Each wheel of a patrol robot is driven by a gearbox inside a welded sheet-metal tub, through a coupling, to a wheel hub bolted on from outside. We need the piece that joins gearbox and hub and keeps them in line, whatever the tub's shape does.

All distances run outward from the gearbox's output face.
- Gearbox: spigot 40 across, 5 high; four M6 threads on a 58 circle. The unit weighs 3.9 kg.
- Tub wall: inner face at 109.5, 2.5 thick, with loose holes.
- Hub: flange 122 across outside the wall, with six holes for M8 on a 104 circle. Its spigot, 72 across, reaches in to 95.
- Coupling: 55 across, from 15 to 93. Its two radial set screws, at 32 and 76, must be tightened in place.

Torque is 34 N m rated, 68 peak. The tub's inside can be damp. Yearly need: 400.

Alignment decides this part. The 40 bore for the gearbox and the 72 bore for the hub are turned in one chucking, together with the flange's face, so they share an axis. A welded bracket would need the same machining afterwards. I turn it from 6061 bar, which stands the damp without a coating.

The 72 bore runs back to a floor 8 thick, which leaves 8.5 mm round the coupling. Four M6 go through the floor into the gearbox. Outside, the barrel is 80 across. Its 4 mm wall sees about 2 MPa at 68 N m, away from the holes, so strength isn't the limit.

The flange is 122 across, like the hub's, and 13 thick. That gives the six M8 threads 1.6 diameters in aluminium, and the tub's wall is clamped between two full faces.

Two 8 mm holes at 32 and 76 let a key reach the coupling's set screws.

The model, in build123d:

```python
"""Motor bell. Centres the gearbox on the hub's spigot, by two H7 bores of one chucking, and clamps the tub's side against the hub's flange.
z runs outward along the axle from the robot's centre plane; the gearbox's output face lies at z = 120."""

from build123d import *

SPIGOT_D = 72
HUB_FLANGE = (122, 9)
HUB_PCD = 104
KEY_Y = (152, 196)
GEAR_FACE = 120
GEAR_PCD = 58
GEAR_SPIGOT = 40
BELL_D = 80
BELL_FLOOR = 8
BELL_FLANGE = 13
BELL_ACCESS = 8
HALF_W = 238
TUB_T = 2.5
HEM_GAP = 6
WALL = TUB_T + HEM_GAP
TUB_HALF = HALF_W - WALL
MAX = (Align.CENTER, Align.CENTER, Align.MAX)
CLEAR = {3: 3.4, 4: 4.5, 5: 5.5, 6: 6.6, 8: 9}


def spot(point, way=(0, 0, 1), along=None):
    """A place at a point, with its z along way."""
    return Location(Plane(origin=point, x_dir=along, z_dir=way))


def ring_of(count, d, start=0, z=0):
    return [Rot(0, 0, start + 360 * k / count) * Pos(d / 2, 0, z) for k in range(count)]


def drill(d, places, depth=4, above=4):
    """Holes from above each place to a depth under it."""
    with Locations(*[p * Pos(0, 0, above) for p in places]):
        Cylinder(d / 2, depth + above, align=MAX, mode=Mode.SUBTRACT)


def section_of(profile, blends=(), radius=4):
    """A half section (radius, z), rounded at the corners listed."""
    section = Face(Wire.make_polygon([(r, 0, z) for r, z in profile]))
    return section.fillet_2d(radius, [section.vertices().sort_by_distance((r, 0, z))[0] for r, z in blends]) if blends else section


def turned(profile, blends=(), radius=4):
    return Solid.revolve(section_of(profile, blends, radius), 360, Axis.Z)


def motor_bell_profile():
    """Outside and bore, each from the gearbox out."""
    r, flange, pilot, room = BELL_D / 2, HUB_FLANGE[0] / 2, GEAR_SPIGOT / 2, SPIGOT_D / 2
    outside = [(r - 1, GEAR_FACE), (r, GEAR_FACE + 1), (r, TUB_HALF - BELL_FLANGE - 3), (r + 3, TUB_HALF - BELL_FLANGE), (flange, TUB_HALF - BELL_FLANGE), (flange, TUB_HALF)]
    return outside, [(pilot + 0.5, GEAR_FACE), (pilot, GEAR_FACE + 0.5), (pilot, GEAR_FACE + BELL_FLOOR), (room, GEAR_FACE + BELL_FLOOR), (room, TUB_HALF - 1), (room + 1, TUB_HALF)]


outside, bore = motor_bell_profile()
with BuildPart() as part:
    add(turned(outside + bore[::-1]))
    drill(CLEAR[6], ring_of(4, GEAR_PCD, 45, GEAR_FACE + BELL_FLOOR), BELL_FLOOR, 0)
    drill(8, ring_of(6, HUB_PCD, z=TUB_HALF), BELL_FLANGE)  # M8
    drill(BELL_ACCESS, [spot((0, BELL_D / 2, y), (0, 1, 0)) for y in KEY_Y], 6)  # for the key of the coupling's set screws

result = part.part
```
